In a small flapping-wing aircraft, a crank gear turns on a fixed axle that stands out of a plastic frame on one side only. Distances count forward from the frame's face.

- Gear: 1.5 mm bore, 6.45 mm long, turning at up to 30 rev/s with grease. It needs 0.2 mm of end play, set without adjustment.
- The front of the gear has a recess 2.8 mm wide and 0.9 mm deep. A rod sweeps across it, 7.5 mm ahead of the face; nothing may touch the rod.
- Frame: a 1.45 mm seat, 4.7 mm deep, then a 1.10 mm hole through a floor at least 1.25 mm thick.
- Load: 10 N from the rod, reversing, 8.25 mm ahead of the face.
- No glue near the running bore. The axle must come out for repair.
- 40 a year.

The load decides the steel. 10 N at 8.25 mm bends the axle with 83 N mm where it enters the frame; on a 1.46 mm shank that is 270 MPa. Stainless steel 420, turned, hardened and ground, carries this and gives the gear's bore a smooth journal.

The shank is 0.04 mm under the gear's bore. It runs 11.35 mm from the head to its shoulder. Pressed home, the shoulder stops on the seat's floor and leaves 6.65 mm for the 6.45 mm gear, which is the end play asked for.

The tip is 1.11 mm thick and 1.2 mm long, and knurled. Its crests stand about 0.1 mm proud, so they pass the gear's bore and the seat untouched and bite only in the 1.10 mm hole. A punch through that hole drives the axle out.

The head, 2.26 mm across and 0.3 mm thick, sinks into the recess and stays clear of the rod.

The model, in CadQuery:

```python
"""Crank axle. z points forward from the underside of the head, so the frame's face lies at z = -6.65.
The names in _Y count aft instead, with the frame's face at 3.9. The tip is drawn without its knurl."""

import cadquery as cq

LEAD_IN = 0.1
RECESS_DEPTH = 0.9
AXLE_D = 1.5
PIN_PLAY = 0.04
END_PLAY = 0.2
HEAD_T, HEAD_RIM = 0.3, 0.4
PIN_STEP, PIN_TIP = 0.35, 1.2  # the tip is so much thinner that its knurl passes running bore and seat, and bites only in the seat's floor
SEAT_DEPTH = 4.7  # a punch drives the pins out through the seats' floors
ROCKER_T = 2.4
ROCKER_GAP = 2.3
ROCKER_Y = (ROCKER_GAP + ROCKER_T) / 2
ROCKER_FACE_Y = ROCKER_Y + ROCKER_T / 2
FRAME_Y = 3.9
LEFT_DISC_Y = -ROCKER_FACE_Y
AXLE_HEAD_Y = LEFT_DISC_Y + RECESS_DEPTH - END_PLAY / 2
CRANK_AXLE = [
    (AXLE_D - PIN_PLAY, FRAME_Y + SEAT_DEPTH - AXLE_HEAD_Y),
    (AXLE_D - PIN_PLAY - PIN_STEP, FRAME_Y + SEAT_DEPTH - AXLE_HEAD_Y + PIN_TIP),
]
steps = CRANK_AXLE

part = cq.Workplane("XY").circle(steps[0][0] / 2 + HEAD_RIM).extrude(HEAD_T)
for d, depth in steps:
    part = part.union(cq.Workplane("XY").circle(d / 2).extrude(-depth))

result = part.faces("<Z").edges().chamfer(LEAD_IN)
```
